A drone's landing leg, a 25 mm tube with a 1 mm wall, is tied to the opposite leg by a 20 mm brace tube with the same wall, and this part is one half of the joint between them, closed from the other side by a matching half that is drawn to suit it. Taking the point where the two axes meet as datum, the brace leaves at 81° to the upper part of the leg and its cut end stands 15 mm from the leg's axis; both axes lie in the plane where the halves meet. Standing full, the aircraft puts about 55 N along the brace, several times that at touchdown, in mud, sun and crop chemicals, and 1,600 of these halves are needed a year.

Neither thin tube should be drilled or welded here, so the joint grips them from outside. I mould it in glass-filled nylon, which doesn't corrode and follows two round seats at an odd angle in one shot.

The half is a tee of two half shells with 3 mm walls. It holds 70 mm of the leg and reaches 46 mm along the brace, so the grip is spread over thin tube. A flat 3 mm web fills the corners between the shells and stiffens the tee against the brace swinging.

Two screws pass through holes in the web that taper from 4.7 mm at the parting face to 4.6 mm outside, one on each side of the brace and close to the leg, so that they squeeze both tubes. The parting face stands back 0.3 mm from the axes' plane. With the other half that leaves a 0.6 mm gap, so the screws close on the tubes and not on plastic. The shells' ends slope 3° to leave the mould.

The part in build123d (millimetres):

```python
"""Brace clamp."""

import math
from build123d import *

LEG_D = 25
LEG_X = 178
LEG_Y = 307
LEG_KNEE = 496
FOOT_X = 254
FOOT_TOE = 362
BRACE_Z = 208
BRACE_D = 20
CLAMP_WALL, CLAMP_GAP, CLAMP_LEG, CLAMP_BRACE, CLAMP_BOSS, CLAMP_SCREWS = 3, 0.6, 35, 46, 10, [(25.5, 19.5), (19.5, -19.5)]
UP = (0, 0, 1)
CLEAR = {2.5: 2.9, 3: 3.4, 4: 4.5, 5: 5.5, 6: 6.6, 8: 9}
ON_BASE = (Align.CENTER, Align.CENTER, Align.MIN)


def sin(degrees):
    return math.sin(math.radians(degrees))


def cos(degrees):
    return math.cos(math.radians(degrees))


def tan(degrees):
    return math.tan(math.radians(degrees))


def rod(at, along, d, length):
    return Solid.make_cylinder(d / 2, length, Plane(at, z_dir=along))


def outline(points, plane=Plane.XY):
    """A face through corners (u, v) or (u, v, radius)."""
    edges, ends = [], []
    for k, corner in enumerate(points):
        before, at, after = (Vector(*points[(k + step) % len(points)][:2]) for step in (-1, 0, 1))
        if len(corner) < 3 or not corner[2]:
            ends.append((at, at))
            continue
        a, b = (before - at).normalized(), (after - at).normalized()
        half = a.get_angle(b) / 2
        reach = corner[2] / tan(half)
        ends.append((at + a * reach, at + b * reach))
        edges.append(Edge.make_three_point_arc(ends[-1][0], at + (a + b).normalized() * corner[2] * (1 / sin(half) - 1), ends[-1][1]))
    edges += [Edge.make_line(p[1], q[0]) for p, q in zip(ends, ends[1:] + ends[:1]) if (p[1] - q[0]).length > 1e-5]
    face = Face(Wire.combine(edges)[0])
    return plane * (face if face.normal_at().Z > 0 else -face)


def level(z, way=UP):
    return Plane((0, 0, z), z_dir=way)


def leg_point(z):
    """The centre of the leg at a height above the ground, in the aircraft's axes."""
    part = (LEG_KNEE - z) / (LEG_KNEE - LEG_D / 2)
    return Vector(LEG_X + (FOOT_X - LEG_X) * part, LEG_Y + (FOOT_TOE - LEG_Y) * part, z)


BRACE_END = leg_point(BRACE_Z)
LEG_WAY = (leg_point(LEG_KNEE) - BRACE_END).normalized()
LEG_SLANT = LEG_WAY.get_angle(Vector(-1, 0, 0))


def brace_clamp_skin(boss=0):
    """Half of a tee: the brace lies along x, the leg crosses it at the origin."""
    leg = Vector(cos(LEG_SLANT), sin(LEG_SLANT))
    with BuildPart() as clamp:
        add(rod(-leg * (CLAMP_LEG + 2), leg, LEG_D + 2 * CLAMP_WALL, 2 * CLAMP_LEG + 4))
        add(rod((0, 0, 0), (1, 0, 0), BRACE_D + 2 * CLAMP_WALL, CLAMP_BRACE + 2))
        web = [(0, -31), (21, -30, 6), (CLAMP_BRACE - 2, -9), (CLAMP_BRACE - 2, 9), (30, 29, 6), (6, 32)]
        extrude(outline(web), CLAMP_WALL + CLAMP_GAP / 2)
        if boss:
            with Locations(*CLAMP_SCREWS):
                Cone(4.4, 4.2, boss, align=ON_BASE)
        for way, reach in ((leg, CLAMP_LEG), (-leg, CLAMP_LEG), (Vector(1, 0), CLAMP_BRACE)):
            split(bisect_by=Plane(way * reach, z_dir=way * cos(3) + Vector(UP) * sin(3)), keep=Keep.BOTTOM)
        split(bisect_by=level(CLAMP_GAP / 2))
    return clamp.part


boss = 0
hole = CLEAR[4]

leg = Vector(cos(LEG_SLANT), sin(LEG_SLANT))
with BuildPart() as clamp:
    add(brace_clamp_skin(boss))
    add(rod(-leg * 2 * CLAMP_LEG, leg, LEG_D, 4 * CLAMP_LEG), mode=Mode.SUBTRACT)
    add(rod((0, 0, 0), (1, 0, 0), BRACE_D, 2 * CLAMP_BRACE), mode=Mode.SUBTRACT)
    with Locations(*CLAMP_SCREWS):
        Cone(hole / 2 + 0.1, hole / 2 - 0.02, CLAMP_BOSS, align=ON_BASE, mode=Mode.SUBTRACT)

result = clamp.part
```
